- Front grille of a brush mower: lets cooling air to the engine and keeps branches out. 600 a year.
- Datum: the machine's middle on the ground; x across, z up. The grille lies upright.
- It fills an opening inside a bent tube: 566 mm wide at z 241, 432 at z 354, with straight slanting sides and 48 mm radii at the top corners.
- A frame behind it has eight M6 threads (x, z): 0, 341; ±163, 341; 0, 256; ±192, 256; ±254, 263.
- Air passes only through the frame's window, from z 273 to 330: 472 mm wide at its foot, 404 at its top. The grille lies flat on the rest of the frame.
- Nothing thicker than 10 mm may pass.
- Brushes against saplings at walking pace; rain and wet leaves.
- It comes off for cleaning, and is repainted or replaced by dealers.

Air and branches pull opposite ways, so I want the smallest bars that still stand knocks. Hexagonal holes leave bars of even width. At 9.5 mm across flats and 13 mm pitch the bars are 3.5 mm wide and 53% of the patterned area is cut away. Not all of that passes air: the frame blinds the outer rows. Its window is 249 cm², so the engine gets 0.53 × 249 = 132 cm² of open holes, about 29% of the patterned area. That is the figure to use for cooling.

The sheet is 2 mm DC01, laser-cut flat with no folds, then powder-coated. A laser needs no punch for the pattern, which suits 600 a year and lets the holes stop wherever they should.

They stop short of the edge, which leaves a solid border, and no hole is centred within 12 mm of a screw, so each head bears on whole metal. The outline follows the opening with 1 mm to spare all round, enough for paint and a slightly uneven tube. Eight 6.6 mm holes take the screws.

The model, in build123d:

```python
"""Grille."""

import math
from build123d import *

UP, DOWN, LEFT, RIGHT, FORE, AFT = (Vector(v) for v in ((0, 0, 1), (0, 0, -1), (1, 0, 0), (-1, 0, 0), (0, -1, 0), (0, 1, 0)))
CLEAR = {3: 3.4, 4: 4.5, 5: 5.5, 6: 6.6, 8: 9, 10: 11, 12: 13}  # clearance holes by thread
TUBE = 32
TUBE_BEND = 64
HOOP_Z = 370
HOOP_HALF = 225
HOOP_FOOT = (289, 262)
PANEL = 2
MESH_PITCH = 13
MESH_HOLE = 9.5
GRILLE_Y = -482
SILL_Z, SILL_T = 235, 6


def at(point, way=UP, across=None):
    """A place whose z axis points along way."""
    return Plane(origin=point, z_dir=way, x_dir=across).location


def sunk(places, depth):
    return [p * Pos(0, 0, -depth) for p in places]


def across(half):
    """A whole outline from its left half, of (x, y, z) or (x, y, z, corner radius)."""
    return [*half, *((-tuple(p)[0], *tuple(p)[1:]) for p in reversed(half))]


def outline(corners):
    """A flat face from corners (x, y, z) or (x, y, z, radius)."""
    face = Face(Wire.make_polygon([tuple(c)[:3] for c in corners]))
    for c in corners:
        if len(tuple(c)) > 3 and c[3]:
            face = face.fillet_2d(c[3], [face.vertices().sort_by_distance(c[:3])[0]])
    return face


def lattice(plane, pitch, hole, field, keep_off=None, hexagons=True):
    """Wires of the staggered holes whose middles lie in the outline field, and not in keep_off."""
    def inside(corners, x, y):
        return sum((a.Y > y) != (b.Y > y) and x < a.X + (y - a.Y) * (b.X - a.X) / (b.Y - a.Y) for a, b in zip(corners, corners[1:] + corners[:1])) % 2

    field, keep_off = ([plane.to_local_coords(Vector(*tuple(c)[:3])) for c in corners] for corners in (field, keep_off or []))
    rise, corner = round(pitch * math.sqrt(3) / 2, 1), hole / math.sqrt(3)
    one = Wire.make_polygon([Vector(0, corner).rotate(Axis.Z, 60 * k) for k in range(6)]) if hexagons else Wire.make_circle(hole / 2)
    spots = [((k + row % 2 / 2) * pitch, row * rise) for row in range(-60, 60) for k in range(-60, 60)]
    return [plane.location * Pos(x, y) * one for x, y in spots if inside(field, x, y) and not inside(keep_off, x, y)]


GRILLE_SCREWS = [at((x, GRILLE_Y - PANEL, z), FORE) for x, z in ((0, 341), (163, 341), (-163, 341), (0, 256), (192, 256), (-192, 256), (254, 263), (-254, 263))]


def grille_outline(by, foot, radius):
    """The opening of the front hoop at the grille's plane, by inside the tube's axis, down to foot."""
    lean = math.atan2(HOOP_FOOT[0] - HOOP_HALF, HOOP_Z - HOOP_FOOT[1])
    half = lambda z: HOOP_HALF + (HOOP_Z - z) * math.tan(lean) - by / math.cos(lean)
    return across([(half(foot), GRILLE_Y, foot, radius), (half(HOOP_Z - by), GRILLE_Y, HOOP_Z - by, TUBE_BEND - by)])


foot = SILL_Z + SILL_T + 1
holes = lattice(Plane((0, GRILLE_Y, 297), LEFT, FORE), MESH_PITCH, MESH_HOLE, grille_outline(TUBE / 2 + 9, foot + 8, 0))
edge = outline(grille_outline(TUBE / 2 + 1, foot, 3)).outer_wire()
screws = sunk(GRILLE_SCREWS, PANEL)
middles = [h.center(CenterOf.MASS) for h in holes]
holes = [h for h, c in zip(holes, middles) if all((c - s.position).length > 12 for s in screws) and (abs(c.X) < 170 or edge.distance_to(c) > 7.5)]
with BuildPart() as grille:
    extrude(Face(edge, holes + [p * Wire.make_circle(CLEAR[6] / 2) for p in screws]), PANEL, FORE, clean=False)

result = grille.part
```
